Inside a robot's wrist a short shaft carries the drive from a mitre gear through the bore of a reducer to the three gears on its far side, with 24 N m at peak, 2,500 rpm and 200 N of thrust away from the mitre gears' apex. Distances run from that apex: the mitre gear (bore 32, 6 × 6 × 14 key) at 33 to 60 mm, a 6010 bearing (50 × 80 × 16) at 60 to 76, a 6805 bearing (25 × 37 × 7) at 139 to 146, and the reducer's gears (module 1.25, 53 teeth, centres 43.75 mm off the axis) at 160.5 to 170.5. The way through is 66 mm wide up to 80 mm and 37 mm beyond, a cover closes the space at 173, everything runs in grease, and 4,000 shafts are needed each year.

The reducer's gears call for a pinion of 2 × 43.75 / 1.25 - 53 = 17 teeth. Each mesh takes 24 / 0.0106 / 3 = 755 N, which bends the small teeth with about 200 MPa. That asks for a hard case, so the teeth are cut on the shaft itself, in 16MnCr5 turned from bar, carburised and ground.

The pinion's tip is 23.75 mm, less than the 25 mm bearing seat, so the 6805 slides on over the teeth. Between them a 17.5 mm neck lies below the tooth roots and lets the hob run out. It is the weakest section, at 24,000 / 1,052 mm³ = 23 MPa in shear.

At the other end the mitre gear is pressed on with 0.03 mm of interference and keyed. A 56 mm collar at 76 mm backs the large bearing and stops 1 mm short of the reducer's floor. From there the shaft is 28 mm thick, with 4.5 mm of room in the bore.

CAD program (build123d, mm):

```python
"""J5 input shaft."""

import math
from collections import namedtuple
from functools import cache
from itertools import groupby
from build123d import *

STOCK = 4
SLIP = 0.04
PRESS, SEAT, SMALL_SEAT = 0.03, 0.01, 0.005  # interference under a gear that is shrunk on, and at the turning ring of a ball bearing (k5)
BACKLASH = 0.12
PITCH = {3: 0.5, 4: 0.7, 5: 0.8, 6: 1, 8: 1.25, 10: 1.5, 12: 1.75, 16: 2, 20: 2.5}
CENTRE = [(0, 0)]


def polar(radius, angle):
    return radius * math.cos(math.radians(angle)), radius * math.sin(math.radians(angle))


def ring(radius, count, start=0):
    return [polar(radius, start + 360 * k / count) for k in range(count)]


def groups(radius, each, pitch):
    """Three groups of holes, one on each post of a reducer's carrier, between its cranks."""
    return [polar(radius, post + pitch * (k - (each - 1) / 2)) for post in (60, 180, 300) for k in range(each)]


def up(x=0, y=0, z=0):
    return Plane((x, y, z), (1, 0, 0), (0, 0, 1))


def on(plane, x=0, y=0, z=0, turn=0):
    return Plane(plane.location * Pos(x, y, z) * Rot(0, 0, turn))


Gear = namedtuple("Gear", "module teeth")
Key = namedtuple("Key", "width height length seat")  # DIN 6885 A; seat: depth in the shaft
KEY_6 = Key(6, 6, 14, 3.5)
Reducer = namedtuple("Reducer", "carrier_d body_d flange_d spigot_d start flange length case_m case_spots case_hole "
                                "carrier_m carrier_spots carrier_hole bore pilot sun planet face pins throw seal_d seats dowel plugs",
                     defaults=[()] * 3)  # plugs: angle and z on the case, and the radius and z at which the way opens inside
J5 = Reducer(164, 190, 238, 190, 4, (65, 77), 88, 8, ring(109, 12, 15), "clear", 10, groups(64, 3, 16.5), "sunk",
             37, (100, 5), Gear(1.25, 17), Gear(1.25, 53), 10, 40, 1.2, 145, [(66, 5, 9)], [polar(62, 92)])
GEAR_GAP = 1.5  # between a carrier and its spur gears
J5_FACE = -71


def outline(corners):
    """A face through corners (x, y), or (x, y, radius) where they are rounded."""
    stretches = []
    for before, corner, after in zip(corners[-1:] + corners[:-1], corners, corners[1:] + corners[:1]):
        here = Vector(*corner[:2])
        if len(corner) < 3 or not corner[2]:
            stretches.append([here])
            continue
        a, b = (Vector(*before[:2]) - here).normalized(), (Vector(*after[:2]) - here).normalized()
        half = math.radians(a.get_angle(b)) / 2
        leg, bulge = corner[2] / math.tan(half), corner[2] / math.sin(half) - corner[2]
        stretches.append([here + a * leg, here + (a + b).normalized() * bulge, here + b * leg])
    return closed(stretches)


def wrapped(circles):
    """A face whose edge wraps circles (x, y, radius) anticlockwise, like a belt; a negative radius makes a hollow."""
    normals = [math.degrees(math.atan2(b[1] - a[1], b[0] - a[0]) - math.acos((a[2] - b[2]) / math.dist(a[:2], b[:2])))
               for a, b in zip(circles, circles[1:] + circles[:1])]
    stretches = []
    for (x, y, r), first, last in zip(circles, normals[-1:] + normals[:-1], normals):
        swing = (last - first) % 360 if r > 0 else -((first - last) % 360)
        stretches.append([Vector(x, y) + Vector(*polar(r, first + swing * k / 2)) for k in range(3)])
    return closed(stretches)


def closed(stretches):
    edges = []
    for this, following in zip(stretches, stretches[1:] + stretches[:1]):
        if len(this) == 3:
            edges.append(Edge.make_three_point_arc(*this))
        if (following[0] - this[-1]).length > 1e-6:
            edges.append(Edge.make_line(this[-1], following[0]))
    sketch = Face(Wire(edges))
    return sketch if sketch.normal_at().Z > 0 else closed([s[::-1] for s in stretches[::-1]])


def oblong(x0, y0, x1, y1, radius=0):
    return outline([(x0, y0, radius), (x1, y0, radius), (x1, y1, radius), (x0, y1, radius)])


def centred(width, height, radius=0):
    return oblong(-width / 2, -height / 2, width / 2, height / 2, radius)


def prism(plane, sketch, height, mode=Mode.ADD):
    extrude(sketch.moved(plane.location), height, dir=plane.z_dir, mode=mode)


def lathe(plane, profile, mode=Mode.ADD, spots=CENTRE):
    """A profile (r, z[, corner radius]) revolved about a plane's normal, at each spot."""
    with BuildPart() as feature:
        revolve(outline(profile).moved(Plane.XZ.location), Axis.Z)
    add([feature.part.moved(plane.location * Pos(x, y)) for x, y in spots], mode=mode)


def sleeve(plane, d, z0, z1, bore=0, mode=Mode.ADD, spots=CENTRE):
    lathe(plane, [(bore / 2, z0), (d / 2, z0), (d / 2, z1), (bore / 2, z1)], mode, spots)


Pad = namedtuple("Pad", "name plane width height radius over", defaults=(10, STOCK + 1))
Round = namedtuple("Round", "name plane d depth cored over lead", defaults=(0, 0, 0))  # a lead-in chamfer marks a fit
Spigot = namedtuple("Spigot", "name plane d height out")  # the face is cleared as far as the diameter "out"
BackFace = namedtuple("BackFace", "name plane r0 r1 depth width")  # behind a flange, cut from the side
Groove = namedtuple("Groove", "name plane bore d depth width")  # in a bore, from that depth on
Drill = namedtuple("Drill", "name plane spots d depth over", defaults=(0,))
Sink = namedtuple("Sink", "name plane spots d over")
Ream = namedtuple("Ream", "name plane spots d depth over", defaults=(0,))
Tap = namedtuple("Tap", "name plane spots d depth over pitch pilot", defaults=(0, None, None))
Slot = namedtuple("Slot", "name plane length width depth")
Pocket = namedtuple("Pocket", "name plane spots radius depth")  # its wall wraps a circle at each spot


def pilot_hole(tap):
    """Diameter and depth of the hole that is drilled for a thread."""
    pitch = tap.pitch or PITCH[tap.d]
    return round(tap.d - pitch + 0.01, 1), tap.pilot or tap.depth + 2 * pitch


def machine(cuts):
    for cut in cuts:
        match cut:
            case Pad():
                prism(cut.plane, centred(cut.width, cut.height, cut.radius), cut.over, Mode.SUBTRACT)
            case Slot():
                prism(on(cut.plane, z=-cut.depth), centred(cut.length, cut.width, cut.width / 2), cut.depth + 1, Mode.SUBTRACT)
            case Pocket():
                prism(on(cut.plane, z=-cut.depth), wrapped([(x, y, cut.radius) for x, y in cut.spots]), cut.depth + 1, Mode.SUBTRACT)
            case Round():
                r = cut.d / 2
                mouth = [(r, -cut.lead), (r + cut.lead, 0), (0, 0)] if cut.lead else [(r, cut.over), (0, cut.over)]
                lathe(cut.plane, [(0, -cut.depth), (r, -cut.depth), *mouth], Mode.SUBTRACT)
            case Spigot():
                r, top = cut.d / 2, cut.height
                lathe(cut.plane, [(r, 0), (cut.out / 2, 0), (cut.out / 2, top), (r - 0.5, top), (r, top - 0.5)], Mode.SUBTRACT)
            case BackFace():
                sleeve(cut.plane, 2 * cut.r1 + 2, -cut.depth - cut.width, -cut.depth, 2 * cut.r0, Mode.SUBTRACT)
            case Groove():
                sleeve(cut.plane, cut.d, -cut.depth - cut.width, -cut.depth, mode=Mode.SUBTRACT)
            case Drill() | Ream():
                sleeve(cut.plane, cut.d, -cut.depth, cut.over, mode=Mode.SUBTRACT, spots=cut.spots)
            case Sink():
                sleeve(cut.plane, cut.d, 0, cut.over, mode=Mode.SUBTRACT, spots=cut.spots)
            case Tap():
                d, depth = pilot_hole(cut)
                profile = [(0, -depth), (d / 2, -depth), (d / 2, -cut.depth), (cut.d / 2, -cut.depth), (cut.d / 2, cut.over), (0, cut.over)]
                lathe(cut.plane, profile, Mode.SUBTRACT, cut.spots)


Turned = namedtuple("Turned", "outside inside grooves teeth keyways threads cuts undercuts spline", defaults=[()] * 8)


def steps(z, *lands, edge=0.5, bore=False):
    """A stepped profile from z on, each land (diameter, z at its end), with its outer corners chamfered."""
    way, profile = -1 if bore else 1, []
    for k, (d, end) in enumerate(lands):
        first = k == 0 or way * (d - lands[k - 1][0]) > 5 * edge
        last = k == len(lands) - 1 or way * (d - lands[k + 1][0]) > 5 * edge
        c = edge if end - z > 3 * edge else 0
        profile += [(d - 2 * way * c, z), (d, z + c)] if first and c else [(d, z)]
        profile += [(d, end - c), (d - 2 * way * c, end)] if last and c else [(d, end)]
        z = end
    return profile


def tip(gear):
    return gear.module * (gear.teeth + 2)


def flank(module, teeth):
    """Radius and half tooth angle of a 20 degree involute: at the root, and at three places up to the tip."""
    pitch_r = module * teeth / 2
    base_r, root_r = pitch_r * math.cos(math.radians(20)), pitch_r - 1.25 * module

    def involute(r):
        angle = math.acos(min(base_r / r, 1))
        return math.tan(angle) - angle

    half = (math.pi * module / 2 - BACKLASH) / (2 * pitch_r) + involute(pitch_r)
    return [(r, math.degrees(half - involute(r))) for r in (root_r, max(root_r, base_r), pitch_r, pitch_r + module)]


@cache
def gear_face(gear):
    """A spur gear's outline, with a tooth on +x."""
    root, *side = flank(*gear)
    stretches = []
    for k in range(gear.teeth):
        at = 360 * k / gear.teeth
        stretches += [[Vector(*polar(root[0], at - root[1]))], [Vector(*polar(r, at - a)) for r, a in side],
                      [Vector(*polar(r, at + a)) for r, a in side[::-1]], [Vector(*polar(root[0], at + root[1]))]]
    return closed(stretches)


def spline_bore(spline):
    """Corners of the bore that slides over a spline."""
    side = [(r + SLIP / 2, a + math.degrees(SLIP / r)) for r, a in flank(*spline)]
    tooth = [(r, -a) for r, a in side] + side[::-1]
    return [polar(r, 360 * k / spline.teeth + a) for k in range(spline.teeth) for r, a in tooth]


def keyseat(key, d, z):
    return Slot("keyseat", Plane((d / 2, 0, z), (0, 0, 1), (1, 0, 0)), key.length, key.width, key.seat)


def keyway_top(key, bore):
    return bore / 2 + key.height - key.seat + 0.3


SMALL_HUB, LARGE_HUB = (20, 38), (33, 60)
J5_SUN_Z = (J5.length - J5_FACE + 1, J5.length - J5_FACE + GEAR_GAP + J5.face)
J5_INPUT = Turned(steps(SMALL_HUB[1], (32 + PRESS, LARGE_HUB[1]), (50 + SEAT, 76), (56, 79), (28, 139), (25 + SMALL_SEAT, 150), (tip(J5.sun), J5_SUN_Z[1]),
                  edge=0.3), (),
                  [(17.5, 146, J5_SUN_Z[0])], [(J5.sun, *J5_SUN_Z)], cuts=[keyseat(KEY_6, 32, 50)])
spec = J5_INPUT

ends = [(0, spec.outside[0][1]), (0, spec.outside[-1][1])]
with BuildPart() as piece:
    lathe(up(), [ends[0], *[(d / 2, z) for d, z in spec.outside], ends[1]])
    for d, z0, z1 in spec.grooves:
        sleeve(up(), 400, z0, z1, d, Mode.SUBTRACT)
    for gear, z0, z1 in spec.teeth:
        sleeve(up(), tip(gear) + 2, z0, z1, mode=Mode.SUBTRACT)
        prism(up(z=z0), gear_face(gear), z1 - z0)
        for (low, start), (high, end) in map(sorted, zip(spec.outside, spec.outside[1:])):
            if low < high and start in (z0, z1) and z0 < end < z1:  # the blank's chamfer stays on the teeth
                lathe(up(), [(low / 2, start), (high - low / 2, start), (high - low / 2, 2 * end - start)], Mode.SUBTRACT)
    for hollow, part in groupby(spec.inside, lambda corner: corner[0] > 0):
        if hollow:
            bore = [(d / 2, z) for d, z in part]
            lathe(up(), [(0, bore[0][1]), *bore, (0, bore[-1][1])], Mode.SUBTRACT)
    for d, z0, z1 in spec.undercuts:
        sleeve(up(), d, z0, z1, mode=Mode.SUBTRACT)
    if spec.spline:
        prism(up(z=ends[0][1]), outline(spline_bore(spec.spline)), ends[1][1] - ends[0][1], Mode.SUBTRACT)
    for key, bore, z0, z1 in spec.keyways:
        prism(up(z=z0), oblong(0, -key.width / 2, keyway_top(key, bore), key.width / 2), z1 - z0, Mode.SUBTRACT)
    machine(spec.cuts)

result = piece.part
```
